This part joins a gear to the wave generator of a strain wave reducer in a rover's drives. Each rover has four drives, which makes eight a year.

Heights are in mm from the generator's lower face.

- Generator: bore 3, from 0 to 7.1. Two M2 set screws at 5.55, 90° apart.
- Gear: bore 3, from 7.1 to 12.8. One M1.6 set screw at 9, in line with one of the other two.
- Ball bearings 2 x 5 x 1.5 at each end, occupying -11.8 to -10.3 and 13 to 14.5. A 0.2 shim lies on the inner side of each, to set mesh and end play.
- The generator must not creep down into the reducer's cup, even if its screws loosen.
- Torque from gear to generator: at most 108 mN m. Speed: up to 50 rpm.
- Everything is assembled from the ends, in a sealed housing.

Both bores are 3 mm, so the middle is plain 3 mm ground bar. Each end steps down to a 2.005 mm journal, a light press in the 2 mm bearing. The shoulders stand at -10.1 and 12.8, which leaves 0.2 mm for each shim.

Two flats, 0.25 mm deep and at right angles, serve all three set screws, because the gear's screw lines up with one of the generator's. They run from 4.3 up to the shoulder, so the gear can slide on from above.

Below the generator a groove, 2.3 mm in diameter, takes a 0.6 mm clip. The generator rests on it and can't creep down. The drive torque never passes the groove. Where it does pass, counting only the 2.5 mm circle inside the flats, 108 N mm gives 35 MPa.

That is easy for 303 stainless, which turns cleanly at this size. The journals are turned from each end in a collet, then both flats are milled in one set-up.

The part in build123d (millimetres):

```python
"""Input shaft. Two flats take the set screws of the wave generator and the crown."""

from build123d import *

SNUG = 0.005
CUP_END = -15
CUP_BOSS_T = 1.7
INPUT_D = 3
INPUT_FLAT, INPUT_FLAT_FROM, SHIM_T = 1.25, 4.3, 0.2  # a shim at each end, chosen to set the crown's mesh and the end play
INPUT_BEARING = (2, 5, 1.5)
CASE_ROOM_TOP = 13
CLAMP_T = 3
CLAMP_TOP = CUP_END + CUP_BOSS_T + CLAMP_T
CLIP_GROOVE, CLIP_T = 2.3, 0.6  # DIN 6799


def turn(profile, mode=Mode.ADD):
    """Revolves a profile of (radius, z) about z."""
    with BuildSketch(Plane.XZ) as section:
        Polygon(*profile, align=None)
    revolve(section.sketch, Axis.Z, mode=mode)


def layer(sketch, start, end, mode=Mode.ADD, plane=Plane.XY):
    """Extrudes a sketch between two levels of a plane."""
    extrude(plane.offset(start) * sketch, end - start, dir=plane.z_dir, mode=mode)


def patch(x0, x1, y0, y1, radius=0):
    with BuildSketch() as sketch:
        with Locations(((x0 + x1) / 2, (y0 + y1) / 2)):
            Rectangle(abs(x1 - x0), abs(y1 - y0))
        if radius:
            fillet(sketch.vertices(), radius)
    return sketch.sketch


JOURNAL_R, JOURNAL_L = (INPUT_BEARING[0] + SNUG) / 2, INPUT_BEARING[2]
INPUT_FROM, INPUT_TO = CLAMP_TOP + SHIM_T, CASE_ROOM_TOP - SHIM_T
INPUT_PROFILE = [
    (0, CLAMP_TOP - JOURNAL_L), (JOURNAL_R - 0.15, CLAMP_TOP - JOURNAL_L), (JOURNAL_R, CLAMP_TOP - JOURNAL_L + 0.15), (JOURNAL_R, INPUT_FROM), (INPUT_D / 2, INPUT_FROM),
    (INPUT_D / 2, -CLIP_T - 0.05), (CLIP_GROOVE / 2, -CLIP_T - 0.05), (CLIP_GROOVE / 2, 0), (INPUT_D / 2, 0), (INPUT_D / 2, INPUT_TO),
    (JOURNAL_R, INPUT_TO), (JOURNAL_R, CASE_ROOM_TOP + JOURNAL_L - 0.15), (JOURNAL_R - 0.15, CASE_ROOM_TOP + JOURNAL_L), (0, CASE_ROOM_TOP + JOURNAL_L)]

with BuildPart() as shaft:
    turn(INPUT_PROFILE)
    for flat in (patch(INPUT_FLAT, INPUT_D, -INPUT_D, INPUT_D), patch(-INPUT_D, INPUT_D, -INPUT_D, -INPUT_FLAT)):
        layer(flat, INPUT_FLAT_FROM, INPUT_TO, Mode.SUBTRACT)

result = shaft.part
```
